Oil that lowers a coil car's saddle enters the lift cylinder near its top. Design the elbow that takes it from a pipe into the barrel.

Datum: the barrel's axis and the centre of its oil hole.
- The barrel is 150 outside, and the hole is 9 in diameter, square to the axis.
- The pipe, 12 × 1.5, runs parallel to the barrel, 100 from its axis, and leaves downward.
- The cylinder's flange will end 29 above the hole. It is welded on later, and your joint must be reachable all round before that.
- The finished cylinder is lowered through a notch 36 wide that reaches 120 from the axis, then a round hole of 230.

The oil is at 100 bar and 15 l/min. Both joints must stay tight for 15 years, and no plug or seal should be left to leak. One per car, so 12 a year.

Two drillings that meet at a right angle make the elbow, in a piece of S355 bar 30 × 40, sawn 32 long. S355 welds to barrel and pipe.

The cross hole, 9 in diameter, is drilled from the side that will lie on the barrel and stops at the pipe's axis. Once the block is welded on, no open end is left to plug. At 15 l/min the oil moves at 250,000/63.6 = 3,900 mm/s.

From below comes a hole of 10, widened to 12.2 for the first 10 mm as a socket for the pipe. The thinnest wall beside it is 5.9, where 100 bar makes about 10 × 6.1/5.9 = 10 MPa.

The back is hollowed to a radius of 75, so it fits the barrel closely for an oil-tight fillet all round. The outer corners reach 113 from the barrel's axis, which passes the 230 hole with 2 to spare.

The part in build123d (millimetres):

```python
"""Port block. An elbow with a socket for the pipe. It is welded on the barrel before the flange, while the torch gets all round it.
It is drawn upside down, with the socket at the top. The pipe's axis is x = y = 0; the barrel's axis lies at y = -100, the centre of its oil hole at z = 12."""

from build123d import *

OIL_WAY_D = 9
BARREL_D = 150
PORT_BLOCK_Y = 100
PORT_BLOCK_W = 30
PORT_BLOCK_H = 32
PORT_BLOCK_DEPTH, PORT_BLOCK_EDGE, PORT_WAY_D, PORT_WAY_DEPTH = 40, 12, 10, 23
RISER_SOCKET_D = 12.2
RISER_SOCKET = 10
UP = (Align.CENTER, Align.CENTER, Align.MIN)


def section(*corners):
    """Half section of a turned piece, from corners (diameter, z) or (diameter, z, radius)."""
    with BuildSketch(Plane.XZ) as half:
        Polygon(*[(d / 2, z) for d, z, *_ in corners], align=None)
        for d, z, radius in [corner for corner in corners if len(corner) == 3]:
            fillet(half.vertices().sort_by_distance((d / 2, z, 0))[0], radius)
    return half.sketch


def drilled(d, depth):
    """A blind hole, from z = 0 down, with the drill's point."""
    with BuildPart() as hole:
        revolve(section((0, 0), (0, -depth - 0.3 * d), (d, -depth), (d, 0)), Axis.Z)
    return hole.part


way = drilled(PORT_WAY_D, PORT_WAY_DEPTH)
with BuildPart() as block:
    with BuildSketch():
        with Locations((0, PORT_BLOCK_EDGE)):
            Rectangle(PORT_BLOCK_W, PORT_BLOCK_DEPTH, align=(Align.CENTER, Align.MAX))
        with Locations((0, -PORT_BLOCK_Y)):
            Circle(BARREL_D / 2, mode=Mode.SUBTRACT)
    extrude(amount=PORT_BLOCK_H)
    with Locations((0, 0, PORT_BLOCK_H)):
        add(way, mode=Mode.SUBTRACT)
        Hole(RISER_SOCKET_D / 2, RISER_SOCKET)
    with Locations(Location((0, 0, PORT_BLOCK_EDGE), (90, 0, 0))):
        Cylinder(OIL_WAY_D / 2, PORT_BLOCK_DEPTH, align=UP, mode=Mode.SUBTRACT)

result = block.part
```
